A pool robot's jet duct is an open spiral trough that turns about the pump's axis. It needs a lid that also steadies it from above. Datum: the pump's axis and the trough's top face; z up.

- The trough's inside spans x -40 to 36 and y -32 to 39. A channel about 36 mm wide leads toward -x and ends at 66 mm radius. Its walls are 2 mm thick.
- Three 2.9 mm screws, at (-22.8, -26), (40.2, 8.6) and (-32.4, 34.6).
- Above stands a fixed post. Its end is at z 7, and its bore, 5.4 mm at the mouth and 5.05 mm at the bottom, ends at z 26. A slit 1.2 mm wide through one side of the post, up to z 25.5, opens the bore to the air round it.
- Air caught round the post must be drawn down into the trough.
- Inside pressure up to 10 kPa. The duct turns half a turn at a time, always under water.
- The pump must be reachable for service.
- 50,000 a year.

Pressure and bearing loads are small: 10 kPa on some 55 cm2 lifts the lid with 55 N, or 18 N a screw. The ABS plate, moulded with its pin in one piece, is 4 mm thick for stiffness, not for strength. It is held at three points some 41 mm from the axis. With ABS at 2,200 MPa, the bending stiffness of a 2 mm plate is 1,670 N mm. At full pressure its middle would rise 0.036 x 55 x 41² / 1,670 = 2 mm, but the gap under the post is 0.5 mm, so the pin's shoulder would press on the post and brake the duct. Twice the thickness cuts the rise to an eighth, 0.25 mm. Screws 9.5 mm long still reach 5.5 mm into the trough, ample for 18 N. It lies in the shade and under water, so it needs no weatherproof grade.

The plate follows the trough's outline and widens round the three screws. A lip 1.5 mm deep drops inside the trough's wall with 0.2 mm of play and leads the lid to its place. The screws, with 0.15 mm round them in their 3.2 mm holes, then hold it a little closer. The pin can so sit 0.15 mm off the axis, less than the 0.2 mm that it has round it in the bore.

The pin is 5 mm thick at its foot and tapers slightly, as the bore does. Its shoulder ends at z 6.5, which leaves 0.5 mm under the post. With the 4 mm plate the duct turns freely but cannot lift out of its lower bearing.

A 2.2 mm hole runs through the pin and widens to 4.4 mm below. The pump draws the trapped air down through it. Once the cover above is off, three screws give access to the impeller.

The part in CadQuery (millimetres):

```python
"""Duct cover. The trough's top face, z 0 in the brief, lies at z = 149 here."""

import math
import cadquery as cq

DRAFT = 1.0
SMALL_CLEAR = 3.2
SMALL_BOSS = 6.4
DUCT_Z1 = 149
DUCT_WALL = 2
PLATE_T = 4  # at 2 the pressure would bow the plate and press the pin's shoulder on the post
NOZZLE_R = 66
VOLUTE = [(-76, -18), (-56, -18), (-40, -18), (-29, -18.6), (-20, -22.8), (-9, -29), (6, -32), (22, -26), (34, -10), (36, 8),
          (26, 28), (8, 39), (-12, 39), (-30, 31), (-45, 22.6), (-60, 18.6), (-76, 18)]
DUCT_SCREWS = [(-22.8, -26), (40.2, 8.6), (-32.4, 34.6)]
DUCT_PIN, DUCT_BOSS_Z, DUCT_PIN_Z = 5, 156, 173
PIN_VENT = 2.2


def tan(degrees):
    return math.tan(math.radians(degrees))


def post(x, y, root, tip, d, draft=0.6):
    """A round boss or core pin along z: d across at its tip, wider toward its root."""
    height = tip - root
    cone = cq.Solid.makeCone(d / 2 + height * tan(draft), d / 2, height, cq.Vector(x, y, root), cq.Vector(0, 0, 1))
    return cq.Workplane(obj=cone)


def beside(points, distance):
    """The points of an open line, moved to its right."""
    out = []
    for k, (x, y) in enumerate(points):
        (x0, y0), (x1, y1) = points[max(k - 1, 0)], points[min(k + 1, len(points) - 1)]
        step = distance / math.hypot(x1 - x0, y1 - y0)
        out.append((x + (y1 - y0) * step, y - (x1 - x0) * step))
    return out


def volute(offset, z0, z1, lean, short=0):
    """The duct's inner outline, moved out by offset at z0 and by offset + lean at z1."""
    line = [(VOLUTE[0][0] + short, VOLUTE[0][1]), *VOLUTE[1:-1], (VOLUTE[-1][0] + short, VOLUTE[-1][1])]
    return (
        cq.Workplane("XY", origin=(0, 0, z0))
        .spline(beside(line, offset)).close()
        .workplane(offset=z1 - z0)
        .spline(beside(line, offset + lean)).close()
        .loft(ruled=True)
    )


def make_duct_cover():
    top = DUCT_Z1 + PLATE_T
    cover = volute(DUCT_WALL + 0.2, DUCT_Z1, top, -0.1, 3)
    cover = cover.intersect(post(0, 0, DUCT_Z1 - 1, top + 1, 2 * NOZZLE_R, DRAFT))
    for x, y in DUCT_SCREWS:
        cover = cover.union(post(x, y, DUCT_Z1, top, SMALL_BOSS + 0.4, 2))

    lip = volute(0.1, DUCT_Z1, DUCT_Z1 - 1.5, -0.1, 3).cut(volute(-1.3, DUCT_Z1, DUCT_Z1 - 1.5, 0.1))
    span = cq.Workplane("XY", origin=(-45, -60, DUCT_Z1 - 2)).box(105, 120, PLATE_T + 2, centered=False)
    cover = cover.union(lip.intersect(span))  # locates it in the duct

    pin, shoulder = DUCT_PIN / 2, DUCT_BOSS_Z - 0.5
    cover = cover.union(
        cq.Workplane("XZ")
        .polyline([(0, top), (pin + 2, top), (pin + 1.9, shoulder), (pin, shoulder),
                   (pin - 0.17, DUCT_PIN_Z - 0.6), (pin - 0.5, DUCT_PIN_Z), (0, DUCT_PIN_Z)])
        .close()
        .revolve(360, (0, 0, 0), (0, 1, 0))
    )
    cover = cover.cut(post(0, 0, DUCT_Z1, shoulder - 2, 4.4))
    cover = cover.cut(post(0, 0, shoulder - 2.5, DUCT_PIN_Z, PIN_VENT))

    screws = (
        cq.Workplane("XY", origin=(0, 0, DUCT_Z1 - 2))
        .pushPoints(DUCT_SCREWS)
        .circle(SMALL_CLEAR / 2)
        .extrude(PLATE_T + 2)
    )
    return cover.cut(screws)


result = make_duct_cover()
```
